Three of these make a cup that holds a quartz crucible which sags at 1,430 C and carries 250 kg of molten silicon, 270 mm deep; 300 are needed a year. The crucible is 762 mm across, sometimes 1% more, and 480 mm high, with a 202 mm flat floor, a 10 degree rise and a 120 mm corner radius; the cup stands in a recess 701 mm across at its floor and 45 mm deep, whose side leans outward at 30 degrees from upright. It turns and rises inside a live heater of 850 mm bore and must keep 15 mm away, must not squeeze the quartz as everything cools, and each piece is lifted out from above.

Graphite shrinks more than quartz, so the cup has to open as it cools. Each segment is a third of the cup, floor included, with 2 mm seams, free to lean outward. One graphite billet is sawn in three, the seams are milled, and the set is turned together so the bore runs true across the joints.

The inside follows the crucible's floor and corner, with a bore of 770 mm, just enough for one 1% over size. The wall is 20 mm, which makes the outside 810 mm and leaves 20 mm to the heater.

The melt pushes each segment outward with about 0.6 kN, some 143 mm above the foot: 85 N m. The 700 mm foot is wide enough for the melt's weight alone to hold it, 83 kg x 9.81 x 0.148 m = 120 N m. The foot flares at 30 degrees to match the recess, which stops it after 0.5 mm and lets it ride up on cooling.

A groove 25 mm high and 5 mm deep near the top takes tongs.

CAD program (FreeCAD, mm):

```python
"""Susceptor segment."""

from math import radians, sin, tan
import FreeCAD as App
import Part
from FreeCAD import Vector

FLAT_D = 200  # the crucible's flat floor
GRIP_H, GRIP_DEEP, GRIP_DOWN = 25, 5, 50  # groove for tongs
CRUCIBLE_WALL = 14
FLOOR_ANGLE, CORNER_R = 10, 120
SEGMENTS, SEAM = 3, 2
CUP_D, CUP_BORE, CUP_H, CUP_FLOOR = 810, 770, 500, 40  # takes a crucible 1% over size
CUP_FOOT_D, FLANK_ANGLE = 700, 30  # the flank holds the segments shut against the melt; cooling on the quartz, they ride up it


def bowl(diameter, flat_d, floor, top, corner):
    """Crucible line (r, z, corner radius) from the flat floor: shallow cone, round corner, wall."""
    rise = (diameter - flat_d) / 2 * tan(radians(FLOOR_ANGLE))
    return [(flat_d / 2, floor), (diameter / 2, floor + rise, corner), (diameter / 2, top)]


def gripped(diameter, top):
    """Top of an outside line (r, z), with its groove for tongs."""
    r, z = diameter / 2, top - GRIP_DOWN
    return [(r, z - GRIP_H), (r - GRIP_DEEP, z - GRIP_H), (r - GRIP_DEEP, z), (r, z), (r, top)]


SEAT_D = FLAT_D + 2 * CRUCIBLE_WALL * tan(radians(FLOOR_ANGLE / 2))
CUP_INSIDE = bowl(CUP_BORE, SEAT_D, CUP_FLOOR, CUP_H, CORNER_R)
FLANK = tan(radians(FLANK_ANGLE))
CUP_OUTSIDE = [(CUP_FOOT_D / 2, 0), (CUP_D / 2, (CUP_D - CUP_FOOT_D) / 2 / FLANK), *gripped(CUP_D, CUP_H)]


def half_section(points):
    """Face between the axis and a rising line of (r, z) points; a third number rounds that corner."""
    # drawn on the -x side, so that the seam edges of the revolved faces fall outside the segment
    line = [Vector(-p[0], 0, p[1]) for p in points]
    bottom, top = Vector(0, 0, points[0][1]), Vector(0, 0, points[-1][1])
    edges = []
    start = bottom
    for i, corner in enumerate(line):
        if len(points[i]) == 3:
            radius = points[i][2]
            back = (line[i - 1] - corner).normalize()
            ahead = (line[i + 1] - corner).normalize()
            half_angle = back.getAngle(ahead) / 2
            first = corner + back * (radius / tan(half_angle))
            last = corner + ahead * (radius / tan(half_angle))
            middle = corner + (back + ahead).normalize() * (radius / sin(half_angle) - radius)
            edges.append(Part.LineSegment(start, first).toShape())
            edges.append(Part.Arc(first, middle, last).toShape())
            start = last
        else:
            edges.append(Part.LineSegment(start, corner).toShape())
            start = corner
    edges.append(Part.LineSegment(start, top).toShape())
    edges.append(Part.LineSegment(top, bottom).toShape())
    return Part.Face(Part.Wire(edges))


def revolved(points):
    return half_section(points).revolve(Vector(0, 0, 0), Vector(0, 0, 1), 360)


cup = revolved(CUP_OUTSIDE).cut(revolved(CUP_INSIDE))

# wedge between the seams, each side half a seam back from the radial plane
half_wedge = radians(180 / SEGMENTS)
apex = Vector(SEAM / 2 / sin(half_wedge), 0, -1)
reach = CUP_D * tan(half_wedge)
outline = Part.makePolygon([apex, apex + Vector(CUP_D, -reach, 0), apex + Vector(CUP_D, reach, 0), apex])
wedge = Part.Face(outline).extrude(Vector(0, 0, CUP_H + 2))

segment = cup.common(wedge)

result = segment
Part.show(result)
```
